A pool cleaner's lid is held shut by a sprung finger latch, and this hidden bracket carries the latch, its 3 × 60 mm pin and its spring inside the lid. Measured from the pin's axis at mid-width, the lid offers two bosses for 3.5 mm thread-forming screws, 36 mm apart, 24 mm ahead and with their faces 13.5 mm below; the latch's two lugs reach 25.6 mm to each side, and the spring (7 mm outside, 0.6 mm wire, 5 to 7 N) stands 14 mm ahead with its foot 13.5 mm below. The latch's tail has two rails, 3.7 to 6.7 mm off centre, 5 mm below the pin and ending 19 mm ahead, and must stop after about 12 degrees. The loaded bracket goes in through a 93 mm wide window at the rear; it gets wet with pool water, and 20,000 are needed a year.

Pin, spring and stop all have to keep their places relative to one another, so one moulding holds them and the latch can be built up on the bench. I choose injection-moulded ASA, which stands pool water and weather.

A shelf 60 × 25 mm and 2.5 mm thick lies under the lid's bosses; its top face is the 13.5 mm level, and two 4 mm holes take the screws from below. Two cheeks rise just outside the latch's lugs. Their holes are 2.95 mm, so they grip the 3 mm pin and the latch turns on it.

A 5.4 mm pip centres the spring, whose inside is 5.8 mm. Beside it two posts stand 4.8 mm high under the tail's rails and meet them at about 12 degrees, so a hard pull ends on the posts and not on the spring.

The tool opens upward. The core reaches under the cheeks' overhang, and side pins form the pivot holes.

The part in build123d (millimetres):

```python
"""Latch frame."""

from functools import cache
from math import hypot, radians, tan
from build123d import *

DRAFT = 0.7  # ribs, bosses and bores
LATCH_Y = -170
LATCH_Z = 209
LATCH_PIN_D = 3
TAIL_LOW = LATCH_Z - 5
SHELF_Z, SHELF_T, SHELF_Y, CHEEK_X, FRAME_SCREWS, SPRING_Y = 195.5, 2.5, (-166, -141), 26, [(-18, -146), (18, -146)], -156
UP = (0, 0, 1)
DOWN = (0, 0, -1)
RIGHT = (1, 0, 0)
CUT = Mode.SUBTRACT


def outline(x0, x1, y0, y1, z, r=0, slope=0):
    """A rectangle with round corners, on a plane that is z high at y = 0 and rises forward by slope."""
    y, length = (y0 + y1) / 2, (y1 - y0) * hypot(1, slope)
    with BuildSketch(Plane(((x0 + x1) / 2, y, z + slope * y), RIGHT, (0, -slope, 1))) as sketch:
        RectangleRounded(abs(x1 - x0), length, r) if r > 0 else Rectangle(abs(x1 - x0), length)
    return sketch.sketch.face().outer_wire()


def skin(wires, ruled=True):
    return Solid.make_loft(list(wires), ruled)


def block(x0, x1, y0, y1, z0, z1, r=0, draft=DRAFT):
    """A pad or rib that has its size at z0 and narrows by draft toward z1."""
    (x0, x1), lean = sorted((x0, x1)), abs(z1 - z0) * tan(radians(draft))
    return skin([outline(x0, x1, y0, y1, z0, r), outline(x0 + lean, x1 - lean, y0 + lean, y1 - lean, z1, r and r - lean)])


def peg(at, way, d, length, draft=DRAFT):
    """A boss or a core pin of diameter d at its foot, narrowing by draft."""
    place = Plane(at, z_dir=way)
    return Solid.make_cone(d / 2, d / 2 - length * tan(radians(draft)), length, place) if draft else Solid.make_cylinder(d / 2, length, place)


def figure(corners, plane=Plane.XY, inset=0):
    """A polygon through (u, v) or (u, v, radius), anticlockwise, moved inward by inset."""
    points, moved = [Vector(*c[:2]) for c in corners], []
    for before, here, after in zip(points[-1:] + points, points, points[1:] + points[:1]):
        a, b = ((q - p).normalized().rotate(Axis.Z, 90) for p, q in ((before, here), (here, after)))
        moved.append(here + (a + b) * (inset / (1 + a.dot(b))))
    with BuildSketch() as sketch:
        Polygon(*moved, align=None)
        for corner, at in zip(corners, moved):
            if len(corner) > 2:
                fillet(sketch.vertices().sort_by_distance(at)[0], corner[2])
    return plane * sketch.sketch.face().outer_wire()


def prism(corners, plane, start, end, draft=0):
    """That polygon drawn out along the plane's normal, narrowing by draft toward the end."""
    if not draft:
        return Solid.extrude(Face(figure(corners, plane.offset(start))), plane.z_dir * (end - start))
    return skin([figure(corners, plane.offset(start)), figure(corners, plane.offset(end), abs(end - start) * tan(radians(draft)))])


def both(*solids):
    """These features and their mirror images on the left."""
    return [*solids, *(s.mirror(Plane.YZ) for s in solids)]


@cache
def make_latch_frame():
    """Drawn where it stands in the cleaner: +y is forward, +z is up, and the pin's axis lies at y = LATCH_Y, z = LATCH_Z, not at the origin.
    With latch, pin and spring on it, it slides in through the lid's window."""
    low = SHELF_Z - SHELF_T
    with BuildPart() as part:
        add(block(-CHEEK_X - 4, CHEEK_X + 4, *SHELF_Y, low, SHELF_Z, 3))
        cheek = prism([(LATCH_Y - 3.1, LATCH_Z - 8), (LATCH_Y + 2, SHELF_Z + 0.5), (LATCH_Y + 2, low), (LATCH_Y + 14, low),
                       (LATCH_Y + 3.6, LATCH_Z + 3.8, 3), (LATCH_Y - 2.9, LATCH_Z + 3.8, 2.5)], Plane.YZ, 20, 40)
        add(both(cheek & block(CHEEK_X - 0.2, CHEEK_X + 3.2, -200, -100, low, 215, draft=0.6)))
        add(peg((-40, LATCH_Y, LATCH_Z), RIGHT, LATCH_PIN_D - 0.05, 80, 0), mode=CUT)
        # The spring's pip, and the posts that end the latch's travel
        add(peg((0, SPRING_Y, SHELF_Z - 0.5), UP, 5.4, 4, 4) - peg((0, SPRING_Y, SHELF_Z + 4), DOWN, 2.4, 4, 2))
        add(both(block(3.9, 6.4, SPRING_Y + 1.5, SPRING_Y + 7, SHELF_Z - 0.5, TAIL_LOW - 3.7)))
        add([peg((x, y, low), UP, 4, 3, 0) for x, y in FRAME_SCREWS], mode=CUT)
    return part.part


result = make_latch_frame()
```
